- Job: cover the belt drive and a turning loop of cables at the back of a robot's elbow.
- Datum: the roll axis on the cap's joint face; x toward the motor, height measured rearward; mm.
- Joint: flat, with a gasket. Its outline is two arcs, of radius 74 round the axis and 66 round x 41, with their tangents.
- Screws: M5, at (−67, 0), (6, ±66) and (100, 0). The threads begin 8.8 beyond the joint and are at least 10 deep.
- Inside: the pulleys reach a height of 20 and the shaft 26. The cables turn back in a loop that reaches 62, within 51 of the axis.
- Dust and coolant splashes; knocks, but no steady load.
- It comes off for belt service.
- Yearly quantity: 400.

The cable loop sets the depth. The cap is 70 mm high with a 4 mm roof, so 66 mm is free inside and the loop keeps 4 mm of clearance.

A deep shell of this outline suits sand casting in A356, open side down over a core. Its walls are 4 mm thick and lean in by 6°, which draws easily from the sand. The outer edge of the roof is rounded by 14 mm.

Screws through the full height would need to be almost 90 mm long. Instead each stands in a recess in the side, on a seat 22 mm above the joint, and an M5 × 40 is enough: it passes 30.8 mm and enters the thread by 9. Solid metal under each seat carries the clamping force down to the gasket.

Only the joint face and the four seats are milled. The cap is then drilled and painted.

The part in FreeCAD (millimetres):

```python
"""Rear cap."""

import math
import FreeCAD as App
import Part
from FreeCAD import Vector

STOCK, COVER_STOCK = 3, 2              # machining stock on castings
CLEARANCE = {5: 5.5}
UP = Vector(0, 0, 1)


def lean(height, draft):
    return height * math.tan(math.radians(draft))


def outline(arcs):
    """A closed wire through the arcs, joined by straight lines."""
    edges = []
    for here, after in zip(arcs, arcs[1:] + arcs[:1]):
        edges.append(here)
        edges.append(Part.makeLine(here.valueAt(here.LastParameter), after.valueAt(after.FirstParameter)))
    return Part.Wire(edges)


def oblong(w, h, r, x, z):
    a, b = w / 2 - r, h / 2 - r
    return outline([
        Part.makeCircle(r, Vector(x - a, -b, z), UP, 180, 270),
        Part.makeCircle(r, Vector(x + a, -b, z), UP, 270, 360),
        Part.makeCircle(r, Vector(x + a, b, z), UP, 0, 90),
        Part.makeCircle(r, Vector(x - a, b, z), UP, 90, 180),
    ])


def egg(r1, r2, span, z):
    """Two circles, the second further along x by span, joined by their tangents."""
    angle = math.degrees(math.acos((r1 - r2) / span))
    return outline([
        Part.makeCircle(r1, Vector(0, 0, z), UP, angle, 360 - angle),
        Part.makeCircle(r2, Vector(span, 0, z), UP, 360 - angle, 360 + angle),
    ])


def dome(r1, r2, span, bottom, top, draft, radius):
    """An egg that narrows upwards, with its top edge rounded."""
    d = lean(top - bottom, draft)
    body = Part.makeLoft([egg(r1, r2, span, bottom), egg(r1 - d, r2 - d, span, top)], True, True)
    return body.makeFillet(radius, [e for e in body.Edges if e.CenterOfMass.z > top - 0.01])


def recess(w, h, r, x, bottom, height, draft):
    """An oblong that widens upwards."""
    d = lean(height, draft)
    return Part.makeLoft([oblong(w, h, r, x, bottom),
                          oblong(w + 2 * d, h + 2 * d, r + d, x, bottom + height)], True, True)


REAR_EGG = (74, 66, 41)            # the rear's section: it swells on the far side round the J4 motor
CAP_H, CAP_SEAT = 70, 22
CAP_SCREWS = [(-67, 0), (6, 66), (6, -66), (100, 0)]
CAP_RECESSES = [App.Placement(Vector(x, y, 0), App.Rotation(UP, math.degrees(math.atan2(y, x))))
                for x, y in CAP_SCREWS]


def at_recesses(shape):
    return [shape.transformed(place.toMatrix()) for place in CAP_RECESSES]


def rear_cap_skin():
    skin = dome(*REAR_EGG, -COVER_STOCK, CAP_H, 6, 14)
    return skin.cut(at_recesses(recess(32, 12, 5.9, 10, CAP_SEAT + COVER_STOCK, CAP_H, 2)))


def rear_cap_room():
    r1, r2, span = REAR_EGG
    room = dome(r1 - 4, r2 - 4, span, -COVER_STOCK, CAP_H - 4, 6, 10)
    return room.cut(at_recesses(recess(40, 19, 9.4, 10.5, -COVER_STOCK, CAP_H + 2, 2)))


# joint face
joint_face = Part.makeBox(294, 210, STOCK + 1, Vector(16 - 294 / 2, -210 / 2, -STOCK - 1))

# seat of a screw
seat = Part.Face(oblong(24, 11, 5, 6.5, CAP_SEAT)).extrude(Vector(0, 0, COVER_STOCK + 0.5))

# rear cap
holes = [Part.makeCylinder(CLEARANCE[5] / 2, CAP_SEAT, Vector(x, y, 0)) for x, y in CAP_SCREWS]

skin = rear_cap_skin()
room = rear_cap_room()

piece = skin.cut(room)
for cuts in ([joint_face], at_recesses(seat), holes):
    piece = piece.cut(cuts)

result = piece.removeSplitter()
Part.show(result)
```
